Below the blades of a turbomolecular pump, a smooth aluminium skirt of 150 mm diameter, ±0.2 mm, turns at 27,000 rpm, anticlockwise seen from above. Design the fixed part round it that uses this motion to drive thin gas down to the outlet.

Heights are from the top of the base ring. The part rests on a register at 3 mm, beneath which a well of 162 mm diameter leads to the outlet. The lowest blade stator stands on it at 42 mm; its rim is 181 mm inside and 187 mm outside, and its blades reach inward from there. The casing's bore is 192 mm. On the base ring, the casing has 0.05 mm of play to any side, and the column that carries the rotor's bearings 0.025 mm. The skirt runs from 4 to 41 mm.

It must never touch, though the skirt grows at speed and the rotor's bearings float on O-rings, by up to 0.15 mm to any side. Clean vacuum, dry inert gas, and a light clamping force from above. We build 40 pumps a year.

Gas dragged round by the skirt needs sloping channels, so the bore carries twelve left-hand grooves with a 96 mm lead. Each is 4 mm deep and 6 mm wide along the axis, with 2 mm lands between. They slope at about 11° and end inside the 162 mm well, so none is blocked.

The bore is 151.5 mm, +0.1/0, which is 0.75 mm clear of the skirt. At 212 m/s the skirt's hoop stress is about 126 MPa, which stretches its radius by 0.13 mm and leaves some 0.62 mm. The bearings' float, the play of casing and column, and the part's own 0.05 mm in the casing can take 0.28 mm of that. I make the part of 6061, so that it expands with heat much like the skirt. But a rotor in vacuum sheds its heat poorly, and a skirt 80 °C hotter than the part grows by another 0.14 mm. The skirt's tolerance can add 0.1 mm to its radius. At worst, then, 0.1 mm is left. A bore of 151 mm would be 0.15 mm too tight, and the skirt would touch.

It is a ring 191.9 mm outside and 39 mm high, turned from tube; the grooves are cut like a many-start thread. At both faces the lands would run out in feather edges beside the rotor, so a mill blunts each end, 1.5 mm deep.

CAD program (build123d, mm):

```python
"""Drag stator. Left-hand grooves lead the gas that the skirt drags along down to the outlet. z = 0 is its underside, 3 mm above the top of the base ring."""

import math
from build123d import *

STACK_D = 192
STACK_Z = 42
SKIRT_D, DRAG_GAP, DRAG_STARTS, DRAG_LEAD, DRAG_GROOVE, DRAG_PHASE, REGISTER_H = 150, 0.75, 12, 96, (6, 4), 5, 3  # the bore is 151.5 +0.1/0: at worst, 0.65 mm of the gap is taken up
BLUNTING_D, BLUNTING_DEEP, BLUNTING_BACK = 7.94, 1.5, 1.2  # takes the feather off each end of a drag land, so many degrees back
CUT = Mode.SUBTRACT


def polar(r, angle):
    return r * math.cos(math.radians(angle)), r * math.sin(math.radians(angle))


def circle_of(pcd, count, start=0):
    return [polar(pcd / 2, start + 360 * k / count) for k in range(count)]


def outline(points, plane=Plane.XY):
    """A closed outline; a third number rounds that corner."""
    if sum(a[0] * b[1] - b[0] * a[1] for a, b in zip(points, points[1:] + points[:1])) < 0:
        points = points[::-1]
    with BuildSketch(plane) as sketch:
        Polygon(*[p[:2] for p in points], align=None)
        for u, v, radius in (p for p in points if len(p) > 2):
            fillet(sketch.vertices().sort_by_distance((u, v, 0))[0], radius)
    return sketch.sketch


def turned(profile):
    """The half section (r, z) of a round piece."""
    return outline(profile, Plane.XZ)


def circles(points, d, plane=Plane.XY):
    with BuildSketch(plane) as sketch:
        with Locations(*points):
            Circle(d / 2)
    return sketch.sketch


def level(z):
    return Plane.XY.offset(z)


def pierce(sketch, reach=4):
    """Cuts a sketch out, so far to either side of its plane."""
    extrude(sketch, amount=reach, both=True, mode=CUT)


def steps(*rows):
    """A stepped outline (r, z) from rows of diameter, from, to."""
    return [point for d, z0, z1 in rows for point in ((d / 2, z0), (d / 2, z1))]


def land_ends(z, way):
    """Where the lands run out in the drag stator's face at z, which looks up for way 1."""
    feather = DRAG_PHASE + 360 * (DRAG_GROOVE[0] * (way > 0) - z - 1) / DRAG_LEAD
    return circle_of(SKIRT_D + 2 * DRAG_GAP + DRAG_GROOVE[1], DRAG_STARTS, feather + way * BLUNTING_BACK)


high, bore, (width, deep) = STACK_Z - REGISTER_H, SKIRT_D / 2 + DRAG_GAP, DRAG_GROOVE
with BuildSketch(level(-1)) as notch:
    Circle(bore + deep)
    Circle(bore - 1, mode=CUT)
    Polygon((0, 0), (STACK_D, 0), polar(STACK_D, 360 * width / DRAG_LEAD), align=None, mode=Mode.INTERSECT)
groove = Solid.extrude_linear_with_rotation(notch.sketch.face(), (0, 0, -1), (0, 0, high + 2), -360 * (high + 2) / DRAG_LEAD)
with BuildPart() as stator:
    revolve(turned(steps((STACK_D - 0.1, 0, high), (2 * bore, high, 0))), Axis.Z)
    with PolarLocations(0, DRAG_STARTS, DRAG_PHASE):
        add(groove, mode=CUT)
    for z, way in ((0, -1), (high, 1)):
        pierce(circles(land_ends(z, way), BLUNTING_D, level(z)), BLUNTING_DEEP)

result = stator.part
```
